Please close the servo bay under a drone's right wing, flush with the skin, to keep the airflow smooth. The opening is 53 mm along the span and 52 mm fore and aft, with 2 mm corners. The servo's output axis runs along the span. The opening reaches 45 mm inboard and 8 outboard of the middle of the servo's arm, 33 ahead of the axis and 19 behind it. The wing's surface there is gently curved, about 10 mm below the axis.

The servo's arm is 2 mm thick and about 6 mm wide. It points down through the surface and swings up to 28° from there. The servo's two lugs have their lower faces 1 mm below the axis, 21 mm inboard of the arm, 27 mm ahead and 13 mm behind. The same 2.2 x 9.5 mm screws should hold both servo and cover: each lug is 2 mm thick and the thread above it is 5.4 mm deep. Painted white, used outdoors, 150 a year.

The outside must continue a curved wing, and the inside must reach up to two lugs, so I sinter the cover in PA12, a 1 mm shell with two posts.

It measures 52.4 x 51.4 mm, which leaves 0.3 mm all round for paint and fitting. The posts are 8 mm in diameter and end 1 mm below the axis, where they press the lugs against their seats. The screw heads sit in 5 mm counterbores, 4 mm below the axis. That leaves 3 mm of nylon under each head. With the 2 mm lug, 4.5 mm of the screw is left for the thread, short of its 5.4 mm depth.

The arm's slot is 3.6 mm wide and 22 mm long. At 28° the arm's middle is 5.3 mm off centre at skin depth, and its edge is near 9 mm, so the slot's 11 mm clears it.

The model, in CadQuery:

```python
"""Right wing servo cover, mirrored from the left one.

The origin is on the aileron's hinge, in line with the servo's arm and 55 mm aft of the servo's output axis; x points inboard, y aft, z up.
"""

import math
import cadquery as cq

PRINT_WALL = 1.0
EDGE = 0.6  # half the thickness of a trailing edge
WING_ROOT, WING_TIP = 135, 1150  # ends of the wing panel, from the drone's middle
ROOT_LEAD, TIP_LEAD, TRAIL = 364, 448, 632
WING_THICK = 0.125
WING_CAMBER = 0.025
LINK = 55
SERVO_BAY = (-45, 8, -LINK - 33, -LINK + 19)
SERVO_LUGS, SERVO_SEAT = ((-21, -27), (-21, 13)), -4
Y = cq.Vector(0, 1, 0)
Z = cq.Vector(0, 0, 1)
HINGE, HORN = 0.76, 800  # hinge as a fraction of the chord, station of the horn


def mix(a, b, t):
    return a + (b - a) * t


def foil_point(x, f, side, inset=0.0):
    """The point at the fraction f of a NACA four-digit section: upper side 1, lower -1, camber line 0."""
    lead = mix(ROOT_LEAD, TIP_LEAD, (x - WING_ROOT) / (WING_TIP - WING_ROOT))
    chord = TRAIL - lead

    def height(g):
        half = 5 * WING_THICK * (0.2969 * math.sqrt(g) - 0.126 * g - 0.3516 * g ** 2 + 0.2843 * g ** 3 - 0.1036 * g ** 4)
        camber = WING_CAMBER * (1 - ((g - 0.4) / (0.4 if g < 0.4 else 0.6)) ** 2)
        return chord * camber + side * (chord * half + EDGE * g)

    inward = Y
    if f and side:
        inward = cq.Vector(0, side * (height(f + 1e-6) - height(f)), -side * chord * 1e-6).normalized()
    return cq.Vector(x, lead + f * chord, height(f)) + inward * inset


def foil_side(x, side, inset, back):
    return [foil_point(x, (math.sqrt(back) * k / 14) ** 2, side, inset) for k in range(15)]


def foil_wire(x, inset, back):
    points = foil_side(x, 1, inset, back)[::-1] + foil_side(x, -1, inset, back)[1:]
    curve = cq.Edge.makeSpline(points, parameters=list(range(len(points))))
    return cq.Wire.assembleEdges([curve, cq.Edge.makeLine(points[-1], points[0])])


def hinge():
    """Origin on the hinge at the horn; x outboard along the hinge, y aft."""
    a, b = (foil_point(HORN + step, HINGE, 0) for step in (0, 100))
    along = b - a
    return cq.Location(cq.Plane(a, along, along.cross(Z.cross(along))))


def round_servo(inset):
    """The stretch of wing around the servo, seen from the hinge."""
    wires = [foil_wire(x, inset, 0.8) for x in (HORN - 70, HORN + 60)]
    return cq.Workplane(obj=cq.Solid.makeLoft(wires, True).moved(hinge().inverse))


def lug_pegs(d, top):
    return (
        cq.Workplane("XY", origin=(0, -LINK, top))
        .pushPoints(SERVO_LUGS)
        .circle(d / 2)
        .extrude(-20)
    )


def servo_cover():
    x0, x1, y0, y1 = SERVO_BAY
    slot = cq.Workplane("XY", origin=(0, -LINK, 0)).rect(3.6, 22).extrude(-20)
    return (
        cq.Workplane("XY", origin=((x0 + x1) / 2, (y0 + y1) / 2, -1))
        .rect(x1 - x0 - 0.6, y1 - y0 - 0.6)
        .extrude(-20)
        .edges("|Z")
        .fillet(2)
        .cut(round_servo(PRINT_WALL).cut(lug_pegs(8, -1)))
        .intersect(round_servo(0))
        .cut(slot)
        .cut(lug_pegs(2.5, 0))
        .cut(lug_pegs(5, SERVO_SEAT))
    )


result = servo_cover().mirror("YZ")
```
